- Needed: a stop that keeps a free-running toy wheel's axle in its foot when a child pulls or pushes the wheel.
- Axle: 4.0 mm steel, knurled at this place.
- Two fixed plastic bearing faces surround it, 7.9 mm apart. The inner one is an ABS tube of 6.6 mm outside diameter; the outer one is a 10 mm acetal flange.
- The stop turns with the axle at up to 142 rpm and may touch either face.
- It is fitted before the axle enters the foot, and is never removed.
- 120,000 a year.

A circlip would need a groove in the axle and would scrape on plastic bearings. A pressed plastic sleeve needs neither groove nor washers.

It is 7.3 mm long, which fills the gap but for 0.6 mm of end play, and uses all the available length for grip. Its 3.96 mm bore is a light press on the 4 mm knurl, with a lead-in at one end.

The outside is 7.4 mm, narrowing slightly as draft. That covers the rim of the inner tube and leaves a wall of about 1.7 mm round the press fit.

Both ends rub, so the mould gate goes on the side, where its mark touches nothing. Acetal keeps friction low against the ABS tube. The outer flange is acetal too, and that pair wears faster and can squeak, so its face gets a dab of plastic-safe grease at assembly.

The model, in FreeCAD:

```python
"""Axle collar.

Z runs along the axle toward the wheel, from the toy's middle plane: the collar lies from 52.7 to 60, with its lead-in at the wheel's end.
"""

import math
import FreeCAD as App
import Part
from FreeCAD import Vector

DRAFT = 0.6
AXLE_D = 4
AXLE_GRIP = 0.04
HUB_R = 3.5
OUTPUT_Y = (52.7, 56.7)
HUB_END = 60
Z = Vector(0, 0, 1)
SLOPE = math.tan(math.radians(DRAFT))


def post(at, way, r, start, end, draft=1):
    """A round post or hole along way, of radius r at start; it widens toward end by draft times the usual draft."""
    base = Vector(at) + way * start
    direction = way * (end - start)
    length = abs(end - start)
    if draft:
        return Part.makeCone(r, r + draft * SLOPE * length, length, base, direction)
    return Part.makeCylinder(r, length, base, direction)


def bore(at, way, r, start, end, draft=0, lead=0.3):
    """A hole with a lead-in at start."""
    mouth = Vector(at) + way * (start - math.copysign(0.05, end - start))
    lead_in = Part.makeCone(r + lead + 0.05, r - 0.1, lead + 0.15, mouth, way * (end - start))
    return post(at, way, r, start, end, draft).fuse(lead_in).removeSplitter()


def make_axle_collar():
    ring = post((0, 0, 0), Z, HUB_R + 0.2, OUTPUT_Y[0], HUB_END, -1)
    return ring.cut(bore((0, 0, 0), Z, (AXLE_D - AXLE_GRIP) / 2, HUB_END, OUTPUT_Y[0]))


result = make_axle_collar()
Part.show(result)
```
